At both ends of a moving table's track, a steel cover over the rails needs something to stand on. The same piece takes the table's end stop. Quantity: 800 a year, two per machine.

Datum: the middle of its footprint on a 2 mm sheet ledge; x across, y toward the cover, z up. The ledge has M4 nuts at x = ±45, y = 0. On the side away from the cover it bends down: it is flat from y = -8.3 at the front of the machine, but only from y = -5 at the rear. The deck around it is notched to x = ±53.2 and y = 9.2, with inner corners of radius 1.6.

The cover is 84 wide with its top at z = 30. It ends in a tab at y = 9, fixed by M4 screws at x = ±22, z = 19.5. One of those two screws is the stud of a rubber buffer's spacer, 8 long. The table's underside passes at z = 32, so nothing may rise above that.

The table and load, 6.5 kg, can arrive at 0.6 m/s; the buffer gives about 5 mm.

Stopping 6.5 kg from 0.6 m/s takes 1.2 J. Over 5 mm of rubber the force peaks near 2 x 1.17 / 0.005 = 470 N, acting 19.5 above the ledge. The block tips about the line where the ledge bends down. At the rear that is only 5 from the screws, which puts about 470 x 19.5 / 5 = 1,800 N into the two M4, three quarters of it into the one nearer the buffer. That rules out a thin bracket but suits a solid block.

It is 106 x 18 x 30 in 6061-T6. It fills the deck's notch with 0.2 to spare, comes level with the cover and passes 2 under the table. The two M4 screws go down through it, their heads sunk 9.5 so the table cannot touch them. In the face toward the cover, two threads 10 deep take the tab's screw and the spacer's stud.

Upright edges are chamfered 1 and the top 0.8, because hands reach here. The upright chamfers also clear the round corners of the notch. The block is milled, the cover's threads follow in a jig, and it is powder-coated.

CAD program (FreeCAD, mm):

```python
"""Y end block. Origin: the middle of its underside; the cover meets it at +y."""

import FreeCAD as App
import Part
from FreeCAD import Vector

BASE_TOP = 155
Y_COVER_TOP = 185
Y_BLOCK_W, Y_BLOCK_T, Y_BLOCK_SCREWS, Y_BLOCK_SINK, Y_TAB_SCREWS = 106, 18, 45, 9.5, (22, 10.5)
CLEAR = {3: 3.4, 4: 4.5, 5: 5.5, 8: 9}  # ISO 273, medium
HEADS = {"Cap": {3: (5.5, 3, 2.5), 4: (7, 4, 3), 5: (8.5, 5, 4)},  # diameter, height, key
         "Button": {3: (5.7, 1.65, 2), 4: (7.6, 2.2, 2.5), 5: (9.5, 2.75, 3)},
         "Flush": {3: (6.72, 1.86, 2), 4: (8.96, 2.48, 2.5)}}

UP = Vector(0, 0, 1)
BACK = Vector(0, 1, 0)


def holes(shape, points, way, d, depth):
    """Holes from the face that looks the given way. At a thread's major diameter they are tapped."""
    return shape.cut([Part.makeCylinder(d / 2, depth, Vector(*p), -way) for p in points])


def counterbored(shape, points, way, m, depth, sink):
    shape = holes(shape, points, way, CLEAR[m], depth)
    return holes(shape, points, way, HEADS["Cap"][m][0] + (0.5 if m == 3 else 1), sink)


high = Y_COVER_TOP - BASE_TOP
part = Part.makeBox(Y_BLOCK_W, Y_BLOCK_T, high, Vector(-Y_BLOCK_W / 2, -Y_BLOCK_T / 2, 0))
part = part.makeChamfer(1, [e for e in part.Edges if abs(e.CenterOfMass.z - high / 2) < 0.01])
part = part.makeChamfer(0.8, [e for e in part.Edges if e.CenterOfMass.z > high - 0.01])
part = counterbored(part, [(s * Y_BLOCK_SCREWS, 0, high) for s in (-1, 1)], UP, 4, high, Y_BLOCK_SINK)
part = holes(part, [(s * Y_TAB_SCREWS[0], Y_BLOCK_T / 2, high - Y_TAB_SCREWS[1]) for s in (-1, 1)], BACK, 4, 10)

result = part
Part.show(result)
```
